Between two columns of five phone compartments stands an upright that frames the hinge edge of the left doors and stops and latches the right ones. From its centreline (x), the front (y) and the bench (z), the openings begin at x = ±10, are 112 mm high and have sills at z = 22, 154, 286, 418 and 550, while 20 mm high flush bars end at x = ±8 and the top rail has a 16 mm wide notch up to z = 664. The left doors turn about x = -15.15, y = 11.95 on a rolled edge of 3.95 mm radius and, fully open, press on the post with 1,110 N over 109 mm; the right doors shut with their back at y = 9.2 and free edge at x = 11.2, and their 16 mm wide lock cams, with fronts at y = 11 and tips at x = 10.5, pull forward with 77 N; 400 posts are needed a year.

Both door edges are served by one folded strip of 1 mm DC01, 662 mm long. Its front is 20 mm wide with 2 mm outside radii.

On the left it folds 16 mm back as a jamb, enough to cover the rolled door edge, which ends at 15.9 mm. The round fold stops an open door at about 97 degrees along a line, at 1,110/109 = 10 N/mm.

On the right the reveal runs back to y = 9.2 and then turns 6.5 mm into the opening. That lip stops the door and gives the cam 6 mm of overlap, with 0.8 mm of play before coating.

The folds are notched 20.5 mm high at every bar, which leaves 0.5 mm of play to place it. The strip is laser cut and folded, and the bar ends are welded to it and dressed before powder coating.

The part in FreeCAD (millimetres):

```python
"""Centre post."""

import FreeCAD as App
import Part
from FreeCAD import Vector

HEIGHT = 680
COLUMNS, ROWS = 2, 5
OPENING_W, OPENING_H = 125, 112
BAR = 20
SHELL_T = 1
BEND_R = 1
PLAY = 0.5
JAMB_DEPTH = 16
LIP = 6.5  # the door stop stands so far into the opening
DOOR_T = 1.2
RECESS = 8
PITCH_X, PITCH_Z = OPENING_W + BAR, OPENING_H + BAR
COLUMN_X = [(i - (COLUMNS - 1) / 2) * PITCH_X for i in range(COLUMNS)]
SHELL_BEND = BEND_R + SHELL_T
FOOT_Z, TOP_Z = SHELL_BEND, SHELL_BEND + HEIGHT  # the cabinet's side walls are folded under, and hold its front 2 mm off the bench
HEAD_Z = TOP_Z - BAR
BAR_L = OPENING_W + 2 * SHELL_BEND
LIP_Y = RECESS + DOOR_T

jamb_x = COLUMN_X[0] + OPENING_W / 2
stop_x = COLUMN_X[1] - OPENING_W / 2

jamb_bend = Vector(jamb_x + SHELL_BEND, SHELL_BEND, FOOT_Z)
stop_bend = Vector(stop_x - SHELL_BEND, SHELL_BEND, FOOT_Z)
lip_bend = Vector(stop_x + BEND_R, LIP_Y - BEND_R, FOOT_Z)

# End view of the folded sheet: outer side from jamb to stop, then back along the inner side
# Each point has the centre of the bend that leads to it, or None after a straight run
outline = [
    (Vector(jamb_x, JAMB_DEPTH, FOOT_Z), None),
    (Vector(jamb_x, SHELL_BEND, FOOT_Z), None),
    (Vector(jamb_x + SHELL_BEND, 0, FOOT_Z), jamb_bend),
    (Vector(stop_x - SHELL_BEND, 0, FOOT_Z), None),
    (Vector(stop_x, SHELL_BEND, FOOT_Z), stop_bend),
    (Vector(stop_x, LIP_Y - BEND_R, FOOT_Z), None),
    (Vector(stop_x + BEND_R, LIP_Y, FOOT_Z), lip_bend),
    (Vector(stop_x + LIP, LIP_Y, FOOT_Z), None),
    (Vector(stop_x + LIP, LIP_Y + SHELL_T, FOOT_Z), None),
    (Vector(stop_x + BEND_R, LIP_Y + SHELL_T, FOOT_Z), None),
    (Vector(stop_x - SHELL_T, LIP_Y - BEND_R, FOOT_Z), lip_bend),
    (Vector(stop_x - SHELL_T, SHELL_BEND, FOOT_Z), None),
    (Vector(stop_x - SHELL_BEND, SHELL_T, FOOT_Z), stop_bend),
    (Vector(jamb_x + SHELL_BEND, SHELL_T, FOOT_Z), None),
    (Vector(jamb_x + SHELL_T, SHELL_BEND, FOOT_Z), jamb_bend),
    (Vector(jamb_x + SHELL_T, JAMB_DEPTH, FOOT_Z), None),
]
edges = []
for (start, _), (end, centre) in zip(outline, outline[1:] + outline[:1]):
    if centre is None:
        edges.append(Part.LineSegment(start, end).toShape())
    else:
        radius = (start - centre).Length
        middle = centre + ((start - centre) + (end - centre)).normalize() * radius
        edges.append(Part.Arc(start, middle, end).toShape())
sheet = Part.Face(Part.Wire(edges)).extrude(Vector(0, 0, HEAD_Z + SHELL_BEND - FOOT_Z))

# The folds are notched for the bars, which lie flush in the upright and take their height from it.
notches = []
for x in COLUMN_X:
    for row in range(ROWS + 1):
        z = FOOT_Z + HEIGHT / 2 + (row - ROWS / 2) * PITCH_Z
        corner = Vector(x - BAR_L / 2, 0, z - (BAR + PLAY) / 2)
        notches.append(Part.makeBox(BAR_L, JAMB_DEPTH, BAR + PLAY, corner))

result = sheet.cut(notches).removeSplitter()
Part.show(result)
```
